Each large window in a laser cutter's lid is a loose acrylic pane, 626 x 673 x 3, pressed from below against a thin steel skin. The part to design clamps that pane all round without cracking it. From the window's centre, the opening in the skin is 570 x 617 with corners of 28, and ten M4 studs, 10 long from the skin's outer face, point down: at ±299 across with 0 and ±215 along, and at ±175 across with ±322.5 along. The skin is 1.2 thick. The nearest lid bar is 317 to one side. The pane has a hole of 8 round each stud and weighs 1.5 kg, the lid is opened many times a day, and 600 are needed a year.

Nuts alone would not hold the pane: an M4 nut is 7 across flats and 7.7 to 8.1 across corners, and at best catches the edge of the pane's holes of 8. A steel frame bridges those holes and spreads the nuts' pressure onto the rim, so I use a flat ring with the pane's own outline, 626 x 673, and the window's opening. Its rim is 28 wide with the studs along its middle, and it stays 4 clear of the nearest bar.

The thickness is 1.2 mm DC01. Skin, pane and frame then make 5.4, and a 3.2 nut brings that to 8.6, inside the 10 mm stud. One frame weighs about 0.7 kg, which matters on a lid lifted by hand.

Holes of 5 give the M4 studs 0.5 of play all round. The laser cuts the ring flat, with no bends. Its outer and inner edges are broken 0.3, since they are within reach when the lid is up, and it is powder coated.

CAD program (OpenSCAD, mm):

```openscad
// Retainer.

$fn = 96;
eps = 0.01;

EDGE_BREAK = 0.3; // on the cut edges that a hand meets; fastener holes stay square, for what is clinched or clamped in them
LID_SHEET = 1.2;
WINDOW = [570, 617];
WINDOW_R = 28;
WINDOW_RIM = 28;
WINDOW_STUDS = concat(
    [for (u = [-1, 1], v = [-215, 0, 215]) [u * (WINDOW[0] + WINDOW_RIM) / 2, v]],
    [for (u = [-175, 175], v = [-1, 1]) [u, v * (WINDOW[1] + WINDOW_RIM) / 2]]
);
STUD_HOLE = 5;
CORNER_R = 3;

// Hull of the children, set at the corner centres of a rounded rectangle
module corners(size, r) {
    hull()
        for (x = [-1, 1], y = [-1, 1])
            translate([x * (size[0] / 2 - r), y * (size[1] / 2 - r), 0])
                children();
}

// Sheet with its outer edges broken on both faces
module blank(size, t, r) {
    corners(size, r) {
        cylinder(h = t, r = r - EDGE_BREAK);
        translate([0, 0, EDGE_BREAK])
            cylinder(h = t - 2 * EDGE_BREAK, r = r);
    }
}

module edge_flare(size, r) {
    corners(size, r)
        translate([0, 0, -eps])
            cylinder(h = EDGE_BREAK + eps, r1 = r + EDGE_BREAK + eps, r2 = r);
}

// Window cutter that breaks the edges on both faces
module opening(size, t, r) {
    corners(size, r)
        translate([0, 0, -eps])
            cylinder(h = t + 2 * eps, r = r);
    edge_flare(size, r);
    translate([0, 0, t])
        mirror([0, 0, 1])
            edge_flare(size, r);
}

module retainer(window, studs, t, hole, r) {
    difference() {
        blank([window[0] + 2 * WINDOW_RIM, window[1] + 2 * WINDOW_RIM], t, CORNER_R);
        for (p = studs)
            translate([p[0], p[1], -eps])
                cylinder(h = t + 2 * eps, d = hole);
        opening(window, t, r);
    }
}

retainer(WINDOW, WINDOW_STUDS, LID_SHEET, STUD_HOLE, WINDOW_R);
```
